Two cold plates stand one behind the other in a chiller, and a hose links them. On each, a rigid coolant pipe runs through a dividing wall and turns towards that hose. Start from the floor of the plate's socket, which is 10.2 mm wide and 7 mm deep. Along the socket's axis, a foam seal closes round the pipe from 9 to 18 mm, the wall stands at 27 to 29 mm, and the hose's centreline crosses at 50 mm, square to the axis and level with it. The pipe ends 39 mm along that line, where a barb with a 7.8 mm spigot goes into it. The hose, 9.5 mm bore, covers the barb and 14 mm of pipe. The wall's opening, 14 mm high, passes over the pipe. Flow is 3 L/min of water and glycol, tested at 1.5 bar; copper is excluded. Make 1,200 a year.

One bent tube does this without a joint between plate and hose. I use 10 x 1 mm tube in 6063 aluminium, which brazes to the plate and the barb, keeps copper out of the loop and is aged to T6 afterwards.

The bend is 90° on a 20 mm radius, two tube diameters, which a 1 mm wall takes without collapsing. The first straight is 30 mm long, so the bend begins 1 mm beyond the wall. The seal therefore closes on round tube, not on a bend that has gone slightly oval.

The second straight is 19 mm. The hose covers 14 mm of it, so hose and clamp also sit on round tube.

The 8 mm bore takes the barb's spigot with a braze gap of 0.1 mm a side. At 3 L/min the coolant moves at 50 cm³/s / 0.50 cm² = 1.0 m/s. In the 14 mm opening the tube has 2 mm free above and below.

The part in build123d (millimetres):

```python
"""Elbow."""

from build123d import *

CUT = Mode.SUBTRACT
T = 2
SIDE = 220
DIVIDER_X = 40
BASE_W = SIDE - T + DIVIDER_X
STACK_X = DIVIDER_X - BASE_W / 2
FLAT_L = 182
HEADER_H = 24
SOCKET = 6
TUBE_D = 10
TUBE_WALL = 1
TUBE_IN = 7
ELBOW_R = 20
ELBOW_TAIL = 19
LANE_X = 63
HEADER_X = FLAT_L / 2 - SOCKET
ELBOW_X = HEADER_X + HEADER_H - TUBE_IN
ELBOW_REACH = LANE_X - STACK_X - ELBOW_X
ELBOW_PATH = [(0, 0), (ELBOW_R + ELBOW_TAIL, 0)]  # y and z in the lane, from the port


def pipe(points, d, bore, radius):
    with BuildPart() as tube:
        with BuildLine() as path:
            FilletPolyline(*points, radius=radius) if len(points) > 2 else Line(*points)
        with BuildSketch(Plane(origin=points[0], z_dir=Vector(points[1]) - Vector(points[0]))):
            Circle(d / 2)
            Circle(bore / 2, mode=CUT)
        sweep(path=path.wire())
    return tube.part


path = ELBOW_PATH

result = pipe([(0, 0, 0), *[(ELBOW_REACH, *p) for p in path]], TUBE_D, TUBE_D - 2 * TUBE_WALL, ELBOW_R)
```
